Top and sloping sides of the sheet-metal hood round a truck's navigation lidar.

Datum: top face of the hood's floor, middle of its back edge; x forward, y across.
- Floor plan: back corners (0, ±250), front corners (151, ±220), crease at (172, 0).
- The front and back walls, 1.5 mm thick, stand on the floor's edges. From the floor's sides their outline leans 99 inward over a height of 122, and is level on top. This piece is welded between them and to the floor.
- The lidar's body is 132 in diameter on an axis at (86, 0). Its narrower head stands through the top, and the whole lidar is lifted in and out from above, with the hood welded shut.
- No load but its own weight and a hand leaning on it.
- Visible from all sides; dry indoor air.
- 200 a year.

The piece carries nothing, so it is 1.5 mm DC01, which folds cleanly and takes paint well. Top and both sides come from one laser-cut blank with two folds. That leaves no seam along the two ridges, the edges most in view.

Each side folds down by 51°, the slope of 122 over 99, and reaches the floor. The folds follow the floor's flared sides, so the top is wider at the back than at the front.

The front edge has the same shallow point as the front wall. The top's front and back edges stop 0.35 to 0.4 mm short of the walls' inner faces, and the weld closes the gap. The sides' back edges clear the back wall by 0.2 to 0.9 mm.

Each fold ends square to its own line, but the front wall crosses it at a slant. With folds as long as the top's edges, the upper half of each side's front edge would run up to 0.3 mm into that wall, and the piece wouldn't drop in without filing. So the blank is cut back by 0.7 mm at the front end of each fold, tapering to nothing at the floor. That leaves 0.35 mm there too. Only where the fold begins is the gap 1 mm; it narrows to 0.35 mm within the 3 mm of the bend, and the weld fills it.

A 140 mm hole lets the lidar's body through with 4 mm all round. About 14 mm of sheet remains between the hole and the walls at front and back.

The model, in CadQuery:

```python
"""Hood crown, in the truck's coordinates: the brief's datum lies at (169, 0, 1823). The hood has the plan of the tower that it stands over."""

import math
import cadquery as cq

FRAME_FRONT = 143
FINGER_GAP = 26  # between the truck's lifting frame and the tower's back
TOWER_BACK, CREASE_X, TOWER_CORNER, FLARE = FRAME_FRONT + FINGER_GAP, 341, cq.Vector(320, 220), math.radians(11.3)
HOOD_Z, HOOD_TOP, HOOD_RUN, HOOD_T, HOOD_FLOOR_T = 1820, 1945, 99, 1.5, 3
LIDAR_X = 255
LIDAR_HOLE = 140
UP = cq.Vector(0, 0, 1)
FLANK_WAY = cq.Vector(-math.cos(FLARE), math.sin(FLARE))
FLANK_OUT = cq.Vector(math.sin(FLARE), math.cos(FLARE))
FACET_WAY = (TOWER_CORNER - cq.Vector(CREASE_X, 0)).normalized()
FACET_OUT = cq.Vector(FACET_WAY.y, -FACET_WAY.x)


def flank(along, inset=0):
    """A point of the tower's side, measured back from its front corner."""
    p = TOWER_CORNER + FLANK_WAY * along - FLANK_OUT * inset
    return (p.x, p.y)


def flank_to_back(inset, x):
    """How far along the side, at that inset, it reaches x."""
    return (x - flank(0, inset)[0]) / FLANK_WAY.x


def flank_to_front(inset, wall):
    """How far along the side, at that inset, it meets a front facet's inner face."""
    return ((cq.Vector(CREASE_X, 0) - cq.Vector(*flank(0, inset))).dot(FACET_OUT) - wall) / FLANK_WAY.dot(FACET_OUT)


def mirrored(points):
    """An outline's +y half, closed by its mirror image."""
    return [*points, *[(x, -y) for x, y in points[::-1] if y]]


HOOD_LOW = HOOD_Z + HOOD_FLOOR_T
HOOD_SLOPE = math.degrees(math.atan2(HOOD_TOP - HOOD_LOW, HOOD_RUN))


def make_hood_crown():
    t, top, slope = HOOD_T, HOOD_TOP - HOOD_T, math.radians(HOOD_SLOPE)
    ridge = HOOD_RUN + 2 * t * math.tan(slope / 2)

    def ends(inset):
        return flank_to_front(inset, t + 0.35), flank_to_back(inset, TOWER_BACK + t + 0.4)

    eave, eave_z = t / math.tan(slope) * math.cos(slope), HOOD_LOW + t * math.cos(slope)
    fold_ends = (ends(ridge - 2 * t * math.sin(slope))[0], ends(ridge)[1])  # cut back in front, where the bend swings the sheet toward the slanting wall

    crown = (
        cq.Workplane("XY", origin=(0, 0, top))
        .polyline(mirrored([(CREASE_X - t - 0.35, 0), *[flank(along, ridge) for along in ends(ridge)]]))
        .close()
        .moveTo(LIDAR_X, 0)
        .circle(LIDAR_HOLE / 2)
        .extrude(t)
    )

    # The bend, with an inner radius of t
    a, b = [cq.Vector(*flank(along, ridge), top) for along in fold_ends]
    length = (b - a).Length
    way = (b - a).normalized()
    out = way.cross(UP)
    bend = (
        cq.Workplane(cq.Plane(origin=a, xDir=way, normal=out))
        .polyline([(0, 0), (length, 0), (length, t), (0, t)])
        .close()
        .revolve(HOOD_SLOPE, (0, -t, 0), (1, -t, 0))
    )

    # The sloping side, from the bend down to the eave
    normal = UP * math.cos(slope) + out * math.sin(slope)
    plane = cq.Plane(origin=b - UP * t + normal * t, xDir=way * -1, normal=normal)
    foot = [plane.toLocalCoords(cq.Vector(*flank(along, eave), eave_z)).toTuple()[:2] for along in ends(eave)]
    side = cq.Workplane(plane).polyline([(0, 0), (length, 0), *foot]).close().extrude(t).union(bend)

    return crown.union(side).union(side.mirror("XZ"))


result = make_hood_crown()
```
